This is the lower half of the link that hangs a mower deck from a lift arm. Measured down from the arm's pivot, the upper half is an 8 mm thick bar with two 8.5 mm wide slots for M8 bolts, at 84 to 96 mm and 114 to 126 mm, fitted from outside. The deck's shoulder bolt, 14 mm in diameter and 8.5 mm between faces, sits at 165 mm. The arm's end, rounded to 15 mm radius about its pivot, lies in this part's plane, and over bumps the part rises 50 mm towards it. When the deck rides up over a bump, a frame rail can pass 7 mm behind the part and its fastenings. A jolt can load it with 1,200 N. Wet and gritty; four per machine, 12,000 a year.

With 7 mm behind the part there is no room for a nut and a bolt's end, so the M8 threads are cut in the part itself, at 90 and 120 mm. A thickness of 8 mm gives a full diameter of thread.

The slots above only position the joint; friction has to hold it. At 10 kN a bolt and a friction of 0.15, two bolts hold 3 kN against the 1,200 N jolt.

The bar is 30 mm wide with round ends. Its top edge lies 75 mm below the arm's pivot. After a 50 mm rise it is still 10 mm clear of a level arm's end, or 4 mm with the bolts at the top of their slots.

The lower hole is 14.3 mm, a running fit on the deck's bolt. S355 plate is laser-cut, tapped, tumbled and zinc-plated.

The part in FreeCAD (millimetres):

```python
"""Hanger foot. The origin is on the arm's pivot, at mid-thickness; +Y runs down from it."""

import FreeCAD as App
import Part
from FreeCAD import Vector

BAR = 8
PIVOT_HOLE = 14.3
RAIL_Z = 390
LUG_Z = 225
HANGER_BOLTS = (90, 120)

pivot = RAIL_Z - LUG_Z

x = -BAR / 2
r = 15
top = HANGER_BOLTS[0]

outline = Part.Wire([
    Part.LineSegment(Vector(x, top, -r), Vector(x, pivot, -r)).toShape(),
    Part.Arc(Vector(x, pivot, -r), Vector(x, pivot + r, 0), Vector(x, pivot, r)).toShape(),
    Part.LineSegment(Vector(x, pivot, r), Vector(x, top, r)).toShape(),
    Part.Arc(Vector(x, top, r), Vector(x, top - r, 0), Vector(x, top, -r)).toShape(),
])
foot = Part.Face(outline).extrude(Vector(BAR, 0, 0))

holes = [Part.makeCylinder(PIVOT_HOLE / 2, BAR + 2, Vector(x - 1, pivot, 0), Vector(1, 0, 0))]
holes += [
    Part.makeCylinder(8 / 2, BAR + 2, Vector(x - 1, y, 0), Vector(1, 0, 0))
    for y in HANGER_BOLTS
]

result = foot.cut(holes)
Part.show(result)
```
